- Seals the sloping front cover of a robot's hull against hose spray and dust (IP65). The cover comes off for service.
- Datum: the seam at the cover's upper end, measured down the slope, and the hull's centre line.
- Below lies the hull's rim. The side plates' 8 mm edges run from 212 to 220 mm off the centre line. A strip crosses under the seam and reaches 30 mm down the slope, and a 16 mm wide strip ends at the front wall's inner edge, 559.9 mm down.
- Above is the cover, flat to 217.5 mm off the centre line, where its bends begin.
- The gap between cover and rim is 4 mm once the cover is clamped down.
- The next cover's seal begins just beyond the seam.
- 150 a year.

The seal has to follow sheet metal that is welded and never quite flat, so it is soft foam, 6 mm thick and squeezed by a third to 4 mm.

It is one closed frame without joints, cut on a steel-rule die. The frame is 555.9 mm long and 435 mm wide, with a band of 8 mm all round.

The width is set by the cover: at 217.5 mm off the centre line the foam stops where the bend starts, so the bend does not pinch it. The band then reaches in to 209.5 mm and has about 5 mm of the side plate's edge under it.

At both ends the band lies wholly on the cross strips. It keeps 2 mm back from the seam and from the front wall's inner edge.

CAD program (build123d, mm):

```python
"""Front gasket."""

from math import cos, radians, sin, tan
from build123d import *

HULL_Y = 220  # outer face of a side plate
BELLY_T = 5
NOSE_X = -590
DECK_Z, DECK_X0, DECK_X1 = 402, -35, 352
FRONT_SLOPE, TAIL_SLOPE = 10, 26
COVER_T = 3
COVER_R = 3
COVER_Y = HULL_Y + 0.5 + COVER_T  # a cover's skirts stand clear of the coated hull
GASKET_T, GASKET_GAP, GASKET_W = 6, 4, 8  # free and squeezed
RIM_DROP = COVER_T + GASKET_GAP  # from the covers' faces to the rim of the hull


def rim_z(x):
    """Height of the hull's rim."""
    slope, run = (FRONT_SLOPE, DECK_X0 - x) if x < 0 else (TAIL_SLOPE, x - DECK_X1)
    return DECK_Z - run * tan(radians(slope)) - RIM_DROP / cos(radians(slope))


FRONT_WALL_S = (DECK_X0 - NOSE_X - BELLY_T) * cos(radians(FRONT_SLOPE)) + (DECK_Z - rim_z(NOSE_X)) * sin(radians(FRONT_SLOPE))  # along a cover to its end wall's inner edge
start = 2
end = FRONT_WALL_S - 2

half = COVER_Y - COVER_T - COVER_R
with BuildPart() as frame:
    with BuildSketch():
        with Locations(((start + end) / 2, 0)):
            Rectangle(end - start, 2 * half)
            Rectangle(end - start - 2 * GASKET_W, 2 * (half - GASKET_W), mode=Mode.SUBTRACT)
    extrude(amount=GASKET_T)

result = frame.part
```
